The outside of a robot's drive wheel needs a plain black cover that hides the aluminium drum and turns with it. People see it from close by, and it may scuff along stage edges.

Datum: the drum's outer face, on the wheel's axis; outward is positive.

- The drum has a 96 mm shoulder that runs from the face back to -3 mm. There the side of the tyre begins; it is 104 mm inside and 120 mm outside, and mustn't be rubbed.
- A 16 mm nose in the middle stands out to 3.5 mm, with an M4 thread on the axis.
- A 4 mm dowel at 35 mm radius stands out to 2.5 mm, to turn the cover.
- The cover must come off with one screw.
- Twenty a year, for indoor use.

Black acetal is coloured right through, so a scuff doesn't show a second colour, and at twenty a year it's simply turned from bar. The hollow side is cut first.

A 96.2 mm recess slips over the drum's shoulder and centres the disc. The rim, 114 mm across, hides the drum and much of the tyre's side, yet stops 0.5 mm short of the rubber. Its outer edge is rounded to 3 mm.

The disc seats only on the nose, in a 17 mm pocket, and its web stays 0.5 mm off the drum's face. The single screw therefore clamps a 2.5 mm floor against metal and can't bow the disc. The dowel enters a 4.5 mm hole with 0.5 mm left at its end. It limits how far the disc can turn under the screw's head.

The model, in CadQuery:

```python
"""Wheel disc. z runs outward on the wheel's axis from the middle of the tyre's width; the drum's outer face is at z = 23."""

import cadquery as cq

CLEAR = {2: 2.4, 2.5: 2.9, 3: 3.4, 4: 4.5, 5: 5.5}  # ISO 273, medium
LEAD_IN = 0.5
DISC_D, DISC_BACK, DISC_FACE, DISC_R = 114, 20.5, 29, 3
DISC_T, DISC_WEB, DISC_BORE, DISC_POCKET = 2.5, 23.5, 96.2, 17  # slips onto the drum's pilot
DISC_PIN_AT, DISC_PIN_RISE = 35, 2.5  # a dowel turns the disc


def turned(profile):
    """A solid of revolution about z, from (diameter, z) points."""
    return (
        cq.Workplane("XZ")
        .polyline([(d / 2, z) for d, z in profile])
        .close()
        .revolve(360, (0, 0, 0), (0, 1, 0))
    )


DISC_INSIDE = [(DISC_BORE + 2 * LEAD_IN, DISC_BACK), (DISC_BORE, DISC_BACK + LEAD_IN), (DISC_BORE, DISC_WEB)]

blank = turned([(CLEAR[4], DISC_FACE), (DISC_D, DISC_FACE), (DISC_D, DISC_BACK), *DISC_INSIDE,
                (DISC_POCKET, DISC_WEB), (DISC_POCKET, DISC_FACE - DISC_T), (CLEAR[4], DISC_FACE - DISC_T)])
pin_hole = (
    cq.Workplane("XY", origin=(DISC_PIN_AT, 0, DISC_WEB))
    .circle(CLEAR[4] / 2)
    .extrude(DISC_PIN_RISE)
)
disc = (
    blank
    .faces(">Z")
    .edges(cq.selectors.RadiusNthSelector(-1))
    .fillet(DISC_R)
    .cut(pin_hole)
)

result = disc
```
